Two batteries, each 260 x 168 x 211 mm and 25 kg, stand on a robot's 6 mm aluminium base plate and are lifted out upward for service. Small stops must keep each from sliding: two along one long side, 70 mm either side of its middle, and one at each end, all with 1.5 mm of play, while a bulkhead holds the other long side. A knock of 10 m/s² puts up to 250 N on a single stop, and eight stops a robot make 480 a year.

At 480 a year the stop should need no folding, no screws and no measuring. It is a rectangle of 6 mm 5052-H32, 50 mm long and 22 mm high, nested in the same plate as the base and laser-cut with it.

A tab 26 mm wide and 6 mm deep fits a slot in the base plate, so the slot sets the 1.5 mm of play and the weld only holds the piece.

If the battery bears at the very top, 250 N × 22 mm is 5.5 N m at the foot. The section there, 50 x 6 mm, has 300 mm³: 18 MPa, which the welded alloy stands. Being only 22 mm high, the stop frees the battery after a short lift.

The model, in build123d:

```python
"""Battery stop."""

from build123d import *

PLATE = 6
STOP_L, STOP_H, STOP_TAB_W = 50, 22, 26


def slab(plane, spots, size, height, radius=0, mode=Mode.ADD):
    """Extrudes a rectangle at each spot of a plane."""
    with BuildSketch(plane) as outline:
        with Locations(*spots):
            RectangleRounded(*size[:2], radius) if radius else Rectangle(*size[:2])
    extrude(outline.sketch, amount=height, mode=mode)


O = [(0, 0)]

with BuildPart() as stop:
    slab(Plane.XY, [(0, STOP_H / 2)], (STOP_L, STOP_H), PLATE)
    slab(Plane.XY, O, (STOP_TAB_W, 2 * PLATE), PLATE)

result = stop.part
```
